Four LEDs round a camera's lens take 4.3 W, and their heat has to get into the aluminium camera head behind. This part goes between; 150 a year, in a sealed, dry room.

Measure from the lens axis, u across and v up. In front lies the lamp board, 34.5 mm across and 1.6 thick, on a 0.5 mm insulating pad. Its connector sticks out backward at u -10.5, 3.5 wide, 4.5 high and 4.5 deep. The head offers a ledge in a 35 mm bore, round an opening of 25 (u) x 28 (v), with M2 threads at u ±14.6. M2 x 8 screws through the whole stack hold it there.

A camera module hangs from the part's back by M2 screws at v ±9.5, and its 12 mm barrel passes through the middle. A 2.1 mm thermistor bead should sense the part's temperature.

A disc as large as the lamp board backs all of it, so no LED is left over the opening without metal behind it. It meets the ledge on about 250 mm², bedded in thermal paste.

Heat flows outward over some 8 mm. In aluminium 2.5 mm thick that costs about 0.25 K/W, or 1 K at full power. More thickness would gain little, and would take thread from the screws: of their 8 mm, board, pad and plate use 4.6 and leave 3.4 in the head.

All its features are holes through flat sheet, so one laser cut makes it. The centre hole is 12.5 mm for the barrel, and the four screw holes are 2.2. A window of 3.8 x 5.5 lets the connector through. The thermistor is glued into a 2.2 mm hole close beside it, at v 5.5, where its leads are short.

The part in FreeCAD (millimetres):

```python
"""Lamp plate. Lies under all of the lamps' vias, and spreads their heat to the head's ledge, where it is bedded in thermal paste."""

import FreeCAD as App
import Part
from FreeCAD import Vector

LAMP_BOARD_D = 34.5
LENS_D = 12
LAMP_PLATE_T = 2.5
LAMP_HOLE_D = 2.2
THERMISTOR = (-10.5, 5.5)
LAMP_SCREWS = 14.6
MODULE_SCREWS = 9.5
JST_ZH2 = (4.5, 3.5, 4.5, 2)
LAMP_SOCKET = (-10.5, 0)


def bored(shape, places, d, depth):
    return shape.cut([Part.makeCylinder(d / 2, depth, Vector(x, y, 0)) for x, y in places])


LAMP_HOLES = [(-LAMP_SCREWS, 0), (LAMP_SCREWS, 0), (0, -MODULE_SCREWS), (0, MODULE_SCREWS)]


def lamp_disc(thickness):
    disc = Part.makeCylinder(LAMP_BOARD_D / 2, thickness)
    disc = bored(disc, [(0, 0)], LENS_D + 0.5, thickness)
    return bored(disc, LAMP_HOLES, LAMP_HOLE_D, thickness)


def socket_window(thickness):
    width = JST_ZH2[1] + 2 * 0.15
    length = JST_ZH2[0] + 2 * 0.5
    corner = Vector(LAMP_SOCKET[0] - width / 2, -length / 2, 0)
    window = Part.makeBox(width, length, thickness, corner)
    uprights = [e for e in window.Edges if e.BoundBox.ZLength > thickness / 2]
    return window.makeFillet(0.4, uprights)


plate = lamp_disc(LAMP_PLATE_T)
plate = plate.cut(socket_window(LAMP_PLATE_T))
plate = bored(plate, [THERMISTOR], LAMP_HOLE_D, LAMP_PLATE_T)

result = plate
Part.show(result)
```
